The last wheel of a small toy gearbox turns at 73 rpm and delivers 0.12 N·m when the toy is blocked. Places are along its axis from the toy's middle plane. A 12-tooth pinion, module 0.5, 20°, profile shift +0.2, drives it from an axis 13 mm away, with teeth from 2.6 to 6.7 mm. On the pinion's axis a wheel of 18.8 mm diameter turns between 0.6 and 2.6 mm. Plastic bores of 5.75 mm support the shaft from -10.2 to -6.7 and from 7.0 to 10.2 mm. On both sides a socket begins at 10.4 mm and is 6 mm deep; it is 5.4 mm round with one flat 1.85 mm from the axis, and both flats face the same way. It runs without oil, 60,000 a year.

An axis distance of 13 mm at module 0.5 leaves 52 − 12 = 40 teeth, with a shift of −0.2 to match the pinion.

Wheel and shaft are one acetal moulding. That saves a pressed joint, fixes both flats to each other, and runs dry in the plastic bores.

The blocked tooth load is 0.12 N·m / 10 mm = 12 N. On a 3.5 mm face, with a form factor of 0.35, it gives about 20 MPa. Tooth roots are rounded. A recess leaves a 2 mm web and a 1.6 mm rim, so the teeth cool evenly.

The neighbouring wheel reaches to 3.6 mm from this axis. The shaft is at most 5.8 mm thick there and clears it by 0.7 mm.

The shaft is 32.8 mm long and drafted from the wheel outward; only the last 3 mm of each end are parallel, to grip the sockets. A 2 mm hole cored from both ends avoids a thick middle. A collar stops 0.2 mm short of the bearing that begins at 7.0 mm.

CAD program (CadQuery, mm):

```python
"""Output gear."""

import math
import cadquery as cq

FINE_DRAFT = 0.6  # ribs, bosses and bores
FINE_GRIP = 0.03  # where a flat drives, and the fit only takes up the play
LEAD_IN = 0.3
SEAT_L = 3  # length over which a socket grips
SHAFT_D = 5.4
SHAFT_FLAT = 1.85  # from the axis
SHAFT_END = 16.4
SOCKET_L = 6
EXTENSION_X = (SHAFT_END - SOCKET_L, 49)
MODULE = 0.5
PRESSURE_ANGLE = 20
SHIFT = 0.2
THINNING = 0.05  # each tooth, for backlash
ROOT_ROUND = 0.15  # height of the arc at the bottom of each gap
OUTPUT_TEETH = 40
WHEEL_X = (-1.8, 0.6, 3)  # planes of the second, third and output wheel
WHEEL_T = 2
OUTPUT_T = 3.5  # when the motor stalls, about 20 MPa in these teeth and 30 in the pinion's


def slope(angle):
    return math.tan(math.radians(angle))


OUTPUT_COLLAR = WHEEL_X[2] + OUTPUT_T + 0.3


def level(z):
    return cq.Workplane("XY", origin=(0, 0, z))


def taper(d, start, end, angle=FINE_DRAFT):
    """A round boss or cored hole along z, d across at start and drafted toward end."""
    length = abs(end - start)
    cone = cq.Solid.makeCone(
        d / 2, d / 2 - length * slope(angle), length, cq.Vector(0, 0, start), cq.Vector(0, 0, end - start)
    )
    return cq.Workplane(obj=cone)


def flatted(plane, extra):
    """The section of a spigot of the shaft line: round with one flat, toward +y."""
    r = (SHAFT_D + extra) / 2
    flat = SHAFT_FLAT + extra / 2
    x = math.sqrt(r**2 - flat**2)
    return plane.moveTo(-x, flat).threePointArc((0, -r), (x, flat)).close()


def teeth(plane, count, shift):
    """An involute gear's section, with a tooth on +x."""
    angle = math.radians(PRESSURE_ANGLE)
    pitch = MODULE * count / 2
    base, root, tip = pitch * math.cos(angle), pitch - MODULE * (1.25 - shift), pitch + MODULE * (1 + shift)
    foot = root + ROOT_ROUND
    middle = (foot + tip) / 2
    step = math.tau / count

    def involute(a):
        return math.tan(a) - a

    def half(r):
        width = (math.pi / 2 + 2 * shift * math.tan(angle) - THINNING / MODULE) / count
        return width + involute(angle) - involute(math.acos(base / r))

    def spot(r, a):
        return (r * math.cos(a), r * math.sin(a))

    outline = plane.moveTo(*spot(foot, -half(foot)))
    for k in range(count):
        a = k * step
        outline = (
            outline.threePointArc(spot(middle, a - half(middle)), spot(tip, a - half(tip)))
            .lineTo(*spot(tip, a + half(tip)))
            .threePointArc(spot(middle, a + half(middle)), spot(foot, a + half(foot)))
            .threePointArc(spot(root, a + step / 2), spot(foot, a + step - half(foot)))
        )
    return outline.close()


# spigot, parallel at its tip
drafted_l = SOCKET_L - SEAT_L
spigot = flatted(level(EXTENSION_X[0]), FINE_GRIP + 2 * drafted_l * slope(FINE_DRAFT))
spigot = flatted(spigot.workplane(offset=drafted_l), FINE_GRIP).loft(combine=True)
spigot = spigot.union(flatted(level(SHAFT_END - SEAT_L), FINE_GRIP).extrude(SEAT_L))
spigot = spigot.faces(">Z").edges().chamfer(LEAD_IN)

gear = (
    taper(SHAFT_D + 0.36, WHEEL_X[2], -EXTENSION_X[0], angle=0.5)
    .union(taper(SHAFT_D + 0.24, WHEEL_X[2], EXTENSION_X[0], angle=0.5))
    .union(spigot)
    .union(spigot.mirror("XY"))
    .union(teeth(level(WHEEL_X[2]), OUTPUT_TEETH, -SHIFT).extrude(OUTPUT_T))
    .cut(taper(MODULE * OUTPUT_TEETH - 4.6, WHEEL_X[2] + OUTPUT_T, WHEEL_X[2] + WHEEL_T, angle=5))  # leaves web and rim
    .union(level(WHEEL_X[2]).circle(SHAFT_D / 2 + 1).extrude(OUTPUT_COLLAR - WHEEL_X[2]))
)
for end in (-SHAFT_END, SHAFT_END):
    gear = gear.cut(taper(2, end, 0, angle=0.5))

result = gear
```
